- Hinged side rail that clamps a poster's edge in an outdoor frame and is flipped open by hand.
- Sizes run inward from the frame's edge / up from the frame's back.
- Hinge: fixed 4.2 mm bead at 3.4 / 5.8, on a 1 mm neck that leaves it inward and upward at 44 degrees. The cover swings 75 to 90 degrees and must not pull off.
- Springs: three strips thrust with 34 N each from a fixed pocket at 7.4 / 9.6 to a seat in this cover, about 22 mm further in.
- It presses on a clear sheet whose top is at 6.4.
- Opening force at the free edge: 30 N at most.
- Fixed corner pieces, 16 mm high and 31.4 mm wide, stand 824.2 mm apart at its ends.
- Covers of the same section run along the frame's top and bottom; at the corners their lips and this one's must pass each other.
- The poster's edge lies at 23; no more than 15 mm of it may be hidden.
- 80,000 a year.

The cover is a lever with a hinge at one edge and a lip at the other. An extrusion in 6063-T6 forms both, along with the spring seat. It is sawn square to 823 mm, which leaves 0.6 mm at each end, and anodised.

The socket has a 4.6 mm bore and a 1.1 mm wall. It wraps the bead by well over 180 degrees, so the cover is slid on from the end. One jaw meets the neck at 78 degrees and stops the swing.

The spring groove sits just behind the lip. Closed, the thrust passes 4.1 mm above the bead's centre, so the lip presses with 3 x 34 x 4.1 / 27.6 = 15 N. Opening takes that plus friction, within the 30 N.

The section is 31 mm wide and hides 8 mm of a centred poster. A 2 mm groove in its inner side gives fingers a hold. The 1.1 mm walls are even for extrusion, and the outer edge is rounded to 8 mm.

The part in CadQuery (millimetres):

```python
"""Long cover."""

import math

import cadquery as cq

POSTER_T = 0.15
FRAME_H = 887
FRAME_D = 16
RAIL = 32
CAP_GAP = 0.6
LONG = FRAME_H - 2 * RAIL
SHEET_T = 0.5
PANEL_T = 0.46
LIP = RAIL - CAP_GAP - 0.4  # two lips pass each other even when both covers have slid into one corner and taken up their hinges' play
COVER_WALL, COVER_R, TIP_R = 1.1, 8, 0.3
GRIP_DEPTH, GRIP_TOP, GRIP_ROOT, GRIP_FOOT = 2, 14, 11, 7.5  # finger groove in the cover's inner side
PIVOT = (3.4, 5.8)
BORE_D = 4.6
SOCKET_D = 6.8
NECK = 1
NECK_ANGLE, COVER_SWING, OVERTRAVEL = 44, 78, 3
CROTCH, CROTCH_R, BARB = (LIP - 1.3, GRIP_FOOT), 0.4, 1.7  # spring seat in the cover
FLOOR = 3
KEY_T = 2.28
SEAT = FLOOR + KEY_T  # underside of the back panel, which carries the poster and the clear sheet
SHEET_TOP = SEAT + PANEL_T + POSTER_T + SHEET_T
CAP_EDGE_R = 1


def sector(radius, start, end):
    """Corners of a polygon that covers a sector."""
    angles = [math.radians(start + (end - start) * k / 4) for k in range(5)]
    return [(0, 0), *((radius * math.cos(a), radius * math.sin(a)) for a in angles), (0, 0)]


def cover_section():
    wall, root, slope = COVER_WALL, LIP - GRIP_DEPTH, LIP - CROTCH[0]
    outline = [
        (0, PIVOT[1]), (wall, PIVOT[1]), (wall, FRAME_D - wall), (LIP - wall, FRAME_D - wall), (LIP - wall, GRIP_TOP + 0.3),
        (root - slope, GRIP_ROOT), CROTCH, (CROTCH[0] - BARB, GRIP_FOOT), (CROTCH[0] - BARB, SHEET_TOP), (LIP, SHEET_TOP),
        (LIP, GRIP_FOOT), (root, GRIP_ROOT), (LIP, GRIP_TOP), (LIP, FRAME_D), (0, FRAME_D),
    ]
    radii = {
        (0, FRAME_D): COVER_R,
        (wall, FRAME_D - wall): COVER_R - wall,
        (LIP, FRAME_D): CAP_EDGE_R,
        CROTCH: CROTCH_R,
    }
    section = cq.Sketch().polygon([*outline, outline[0]])
    for point in outline[2:]:  # the wall's foot ends in the socket
        corner = cq.selectors.NearestToPointSelector((*point, 0))
        section.reset().vertices(corner).fillet(radii.get(point, TIP_R))

    # the socket; its lower jaw stops on the bead's neck
    section.reset().push([PIVOT]).circle(SOCKET_D / 2).clean()
    section.reset().push([PIVOT]).circle(BORE_D / 2, mode="s")
    jaws = NECK_ANGLE - COVER_SWING, NECK_ANGLE + OVERTRAVEL
    reach = SOCKET_D * 0.6
    section.polygon(sector(reach, *jaws), mode="s")
    neck = [(0, -NECK / 2), (reach, -NECK / 2), (reach, NECK / 2), (0, NECK / 2), (0, -NECK / 2)]
    for angle in jaws:
        section.polygon(neck, angle=angle, mode="s")

    # the jaws' tips and the corner between socket and wall
    socket_corners = cq.selectors.BoxSelector(
        (wall / 2, PIVOT[1] - SOCKET_D / 2, -1), (SOCKET_D, PIVOT[1] + SOCKET_D / 2, 1)
    )
    return section.reset().vertices(socket_corners).fillet(TIP_R).reset()


length = LONG

cover = (
    cq.Workplane("YZ", origin=(-length / 2, 0, 0))
    .placeSketch(cover_section())
    .extrude(length)
)

result = cover
```
